This wheel moves the water through a pool cleaner: 11 m³/h, upward, from a motor that gives 0.2 N m at 2,800 rpm, turning clockwise seen from above.

Zero is the shoulder on the motor's shaft. Above it the shaft is 6 mm across with one flat 2.5 mm from its axis. It ends at 11 mm and has an M3 thread in its end. The surrounding throat is about 72 mm in diameter. A fixed nose 28 mm across ends 2 mm below the shoulder, and a grille starts 40 mm above it. The water has passed a 200 micron mesh, so only fine sand comes through. It is chlorinated, and the wheel sometimes runs dry for a few seconds. It must come off with one screwdriver. 40,000 a year.

The flow is large and the pressure small, so the wheel is axial. At 70 mm across it leaves about 1 mm to the throat. With a 24 mm hub the open ring is 34 cm². A pitch of 28 mm at 2,800 rpm would move 16 m³/h without slip, so 11 m³/h allows for losses of about a third; the flow is to be tested.

Three blades, 2 mm thick, sweep 90 degrees each. They never overlap in plan, so a simple two-part mould opens straight, with the parting climbing along each blade. Glass-filled polypropylene keeps the blades stiff and takes up hardly any water.

The hub is hollow, with an inner sleeve round the shaft. The sleeve's D-shaped bore tapers to a close fit at its top, where the hub sits on the shaft's end. An M3 screw, sunk into the hub, clamps 2 mm of plastic there. The top edge is rounded for the flow.

The part in CadQuery (millimetres):

```python
"""Impeller."""

import math
import cadquery as cq

SEAT_DRAFT = 0.55  # on seats and bores
IMPELLER_R = 35
IMPELLER_HIGH = 17
IMPELLER_SEAT = 11
IMPELLER_BLADES, BLADE_SWEEP, BLADE_PITCH, BLADE_T = 3, 90, 28, 2


def tan(degrees):
    return math.tan(math.radians(degrees))


def polar(radius, degrees):
    return radius * math.cos(math.radians(degrees)), radius * math.sin(math.radians(degrees))


def d_shape(d, flat):
    """A round with a flat on +x."""
    half = math.sqrt(d * d / 4 - flat * flat)
    return cq.Workplane("XY").moveTo(flat, half).threePointArc((-d / 2, 0), (flat, -half)).close()


def helicoid(r0, r1, stations, draft=0.0):
    """A solid through radial sections (angle, z low, z high), whose outside widens upward by the draft."""
    sections = [
        cq.Wire.makePolygon(
            [
                cq.Vector(*polar(r, a), z)
                for r, z in ((r0, low), (r1, low), (r1 + (high - low) * tan(draft), high), (r0, high))
            ],
            close=True,
        )
        for a, low, high in stations
    ]
    return cq.Workplane(obj=cq.Solid.makeLoft(sections))


def blade_stations():
    """Angle and height along a blade of constant pitch; it lifts the water when turning clockwise, seen from above."""
    return [(BLADE_SWEEP * k / 6, 2.5 + BLADE_PITCH * BLADE_SWEEP / 360 * k / 6) for k in range(7)]


blade = helicoid(10.5, IMPELLER_R, [(a, z - BLADE_T / 2, z + BLADE_T / 2) for a, z in blade_stations()])
skirt = helicoid(10.7, 12.1, [(a, 0, z) for a, z in blade_stations()], 1.2)  # under a blade the hub has its draft the other way

hub = [
    (0, 0),
    (5.6, 0),
    (5.8, IMPELLER_HIGH - 2.4),
    (9.4, IMPELLER_HIGH - 2.4),
    (9.6, 0),
    (12, 0),
    (11.75, IMPELLER_HIGH),
    (0, IMPELLER_HIGH),
]
impeller = (
    cq.Workplane("XZ")
    .polyline(hub)
    .close()
    .revolve(360, (0, 0, 0), (0, 1, 0))
    .edges(">Z")
    .fillet(1.5)
)

for k in range(IMPELLER_BLADES):
    angle = 360 / IMPELLER_BLADES * k
    impeller = impeller.union(blade.rotate((0, 0, 0), (0, 0, 1), angle))
    impeller = impeller.union(skirt.rotate((0, 0, 0), (0, 0, 1), angle))

# screw head pocket, screw hole and shaft seat
head = (
    cq.Workplane("XY", origin=(0, 0, IMPELLER_HIGH))
    .circle(7.6 / 2)
    .extrude(IMPELLER_SEAT + 2 - IMPELLER_HIGH, taper=1)
)
screw = cq.Workplane("XY").circle(3.4 / 2).extrude(IMPELLER_HIGH)
seat = d_shape(6.26, 2.63).extrude(IMPELLER_SEAT, taper=SEAT_DRAFT)

result = impeller.cut(head).cut(screw).cut(seat)
```
